We need the body of a toy robot's control module, 10,000 a year. It is a 40 mm cube, open on one side. Datum: centre of the open side, z inward, y up.

- A lid 36.3 mm square and 1.5 mm thick closes z = 0 flush. Two 2 mm screws enter ears on its back along y at x = 0, z = 4.2. The ears are 5 mm wide and reach to y = ±17.4 and z = 6.6.
- Three coupling discs, 35.4 mm across with 1.5 mm rims, sit flush and permanently in the faces x = ±20 and z = 40. Each has four 6.9 mm bosses on a 20 mm square, reaching 4.6 mm in.
- Cross pegs, 4.8 mm across, 1.8 mm arms, 3.4 mm long, enter top and bottom at x = ±10, z = 10 and 30.
- The front face, x = -20, has a blind hole 2.8 mm across and 1.5 mm deep at y = 17.2, z = 37.4.
- A battery, 25 × 30 × 12 mm (x, y, z), lies from z = 18.9. A 30 mm square board has its back at z = 15.9. In the middle of each y side it has a tab, 12.6 mm wide and 1.5 mm long, which passes between the peg openings' pads.

A hand presses 60 N on the top. Nothing pushed into a peg opening may reach the battery.

Five faces carry interfaces and the sixth is open, so this is a one-piece box. I mould it in ABS, which holds the fine peg fit and welds to the discs. Four slides form the sides square, without draft on the outside.

Walls are 2.5 mm just behind the lid's seat and the floor is 2.9 mm. That leaves room for a disc recess 1.65 mm deep with a ledge behind it: the opening is 31.4 mm, so the disc's rim overlaps by 2 mm between its bosses. The extra 0.15 mm of depth takes melted weld material.

The peg sockets are 3.5 mm deep. Pads behind them end 4.5 mm from the face, so 1 mm of plastic closes each one. The same pads help to guide the battery. Four ribs beside the battery end at z = 16 and seat the board; others stop the battery at z = 30.9. Everything inside draws toward the mouth.

The part in CadQuery (millimetres):

```python
"""Cube housing."""

from math import radians, sqrt, tan
import cadquery as cq

GRID = 20  # edge of a small block
MODULE = 2 * GRID  # edge of an active module
STEP = GRID / 2  # cross sockets lie this far from a module face's centre lines
EDGE = 0.4  # radius on outer edges
WALL = 1.5
DRAFT = 0.6
SEAM = 0.1  # play on each side of what a shell holds
CORNERS = [(x, y) for x in (-STEP, STEP) for y in (-STEP, STEP)]
CROSS_SPAN, CROSS_ARM = 4.8, 1.8
PLAY = 0.03  # on each side of a cross in its socket; the moulds hold both to 0.02, as for toy bricks
LEAD = 0.3  # lead-in of sockets and pegs
SOCKET_DEPTH, SOCKET_BOSS, STRAIGHT = 3.2, 6.8, 2.9  # a block's socket, and the part of it that has no draft
BLIND_DEPTH, BLIND_BACK = 3.5, 4.5  # a module's socket, and the back of the floor that shuts it off from the electrics
FLASH_GAP = 0.15
DISC_D = 35.4
DISC_BOSS = 6.9
BOARD = 1  # thickness of every circuit board
CLEAR_D = 2.3
COUNTERBORE_D = 4.1
CUBE_WALL, CUBE_FLOOR, LID_SIZE = 2.5, 2.9, 36.3
DISC_OPENING = 31.4
CUBE_HOLE, CUBE_HOLE_D = (17.2, 37.4), 2.8  # small hole in the front face's upper corner
LID_SCREW_Z, LID_SCREW_SEAT = 4.2, 18.3
POWER_Z = 14.9
BATTERY_Z = 18.9
BATTERY = (25, 30, 12)
X, Y, Z = cq.Vector(1, 0, 0), cq.Vector(0, 1, 0), cq.Vector(0, 0, 1)


def lean(length, angle=DRAFT):
    return length * tan(radians(angle))


def facing(origin, up, normal):
    """A plane by its normal and its y direction."""
    return cq.Plane(origin, up.cross(normal), normal)


def rib(x0, x1, y0, y1, tip, root):
    """A drafted rib that has these sizes at its tip and thickens toward its root."""
    width, length, more = abs(x1 - x0), abs(y1 - y0), 2 * lean(root - tip)
    return (
        cq.Workplane("XY", origin=((x0 + x1) / 2, (y0 + y1) / 2, tip))
        .rect(width, length)
        .workplane(offset=root - tip)
        .rect(width + more, length + more)
        .loft(ruled=True)
    )


def cross(more, z):
    """The cross section at height z, grown all round by more."""
    r, a = CROSS_SPAN / 2 + more, CROSS_ARM / 2 + more
    e = sqrt(r**2 - a**2)
    return (
        cq.Workplane("XY", origin=(0, 0, z))
        .moveTo(e, -a)
        .threePointArc((r, 0), (e, a))
        .lineTo(a, a)
        .lineTo(a, e)
        .threePointArc((0, r), (-a, e))
        .lineTo(-a, a)
        .lineTo(-e, a)
        .threePointArc((-r, 0), (-e, -a))
        .lineTo(-a, -a)
        .lineTo(-a, -e)
        .threePointArc((0, -r), (a, -e))
        .lineTo(a, -a)
        .close()
    )


def socket(depth):
    """A cross socket from z = 0 down: lead-in, then draft, and straight at its deep end."""
    straight = STRAIGHT - depth
    sections = [cross(LEAD, 0), cross(PLAY + lean(depth - SOCKET_DEPTH), -LEAD), cross(PLAY, straight)]
    mouth = cq.Solid.makeLoft([s.val() for s in sections], True)
    return cross(PLAY, straight).extrude(-STRAIGHT).union(cq.Workplane(obj=mouth))


CUBE_DISCS = {"side": facing((0, 0, MODULE), -X, -Z), "rear": facing((GRID, 0, GRID), -Y, -X), "front": facing((-GRID, 0, GRID), Y, X)}
CUBE_SOCKETS = [facing((x, s * GRID, GRID + z), Z, Y * s) for s in (-1, 1) for x, z in CORNERS]
LID_SCREWS = [facing((0, s * LID_SCREW_SEAT, LID_SCREW_Z), Z, Y * s) for s in (-1, 1)]


def cube_hollow():
    """The room in the cube, less the pads that shut the sockets off. These and four ribs guide the battery, and the ribs' tips seat the power board."""
    floor, (width, length, height), half = MODULE - CUBE_FLOOR, BATTERY, SOCKET_BOSS / 2
    tip, back, seat = STEP - half - 1, GRID - BLIND_BACK, POWER_Z + BOARD + SEAM
    pad = rib(-half, half, back, GRID, tip, floor).faces("<Z").edges("<Y").chamfer(1)
    outline = cq.Sketch().rect(MODULE - 2 * CUBE_WALL, MODULE - 2 * CUBE_WALL).vertices().fillet(1)
    lid = cq.Workplane("XY").rect(LID_SIZE + 0.1, LID_SIZE + 0.1).extrude(WALL).edges("|Z").fillet(1.05)
    hollow = (
        cq.Workplane("XY", origin=(0, 0, WALL))
        .placeSketch(outline)
        .extrude(floor - WALL, taper=DRAFT)
        .union(lid)
    )
    for sx, sy in [(a, b) for a in (-1, 1) for b in (-1, 1)]:
        hollow = (
            hollow.cut(pad.rotate((0, 0, 0), (0, 0, 1), 90 - 90 * sy).translate((sx * STEP, 0, 0)))
            .cut(rib(sx * (width / 2 + 0.4), sx * (width / 2 + 1.5), sy * 13.9, sy * GRID, seat, floor))
            .cut(rib(sx * 9.5, sx * (width / 2 + 1), sy * 13.9, sy * (length / 2 + 1), BATTERY_Z + height, floor))
        )
    return hollow


def disc_seat(depth):
    """Recess for a coupling disc, and the opening behind it."""
    return (
        cq.Workplane("XY")
        .circle(DISC_D / 2 + 0.1)
        .extrude(WALL + FLASH_GAP)
        .moveTo(0, 0)
        .circle(DISC_OPENING / 2)
        .extrude(depth)
        .pushPoints(CORNERS)
        .circle(DISC_BOSS / 2 + 0.1)
        .extrude(depth)
    )


cube = (
    cq.Workplane("XY")
    .box(MODULE, MODULE, MODULE, centered=(True, True, False))
    .edges("not <Z")
    .fillet(EDGE)
    .cut(cube_hollow())
)

seat = disc_seat(CUBE_FLOOR).val()
for plane in CUBE_DISCS.values():
    cube = cube.cut(cq.Workplane(obj=seat.moved(cq.Location(plane))))

blind = socket(BLIND_DEPTH).val()
for plane in CUBE_SOCKETS:
    cube = cube.cut(cq.Workplane(obj=blind.moved(cq.Location(plane))))

for plane in LID_SCREWS:
    cube = cube.cut(cq.Workplane(plane).circle(COUNTERBORE_D / 2).extrude(GRID - LID_SCREW_SEAT))
    cube = cube.cut(cq.Workplane(plane).circle(CLEAR_D / 2).extrude(-1))

cube = cube.cut(cq.Workplane(facing((-GRID, *CUBE_HOLE), Z, -X)).circle(CUBE_HOLE_D / 2).extrude(-WALL))

result = cube
```
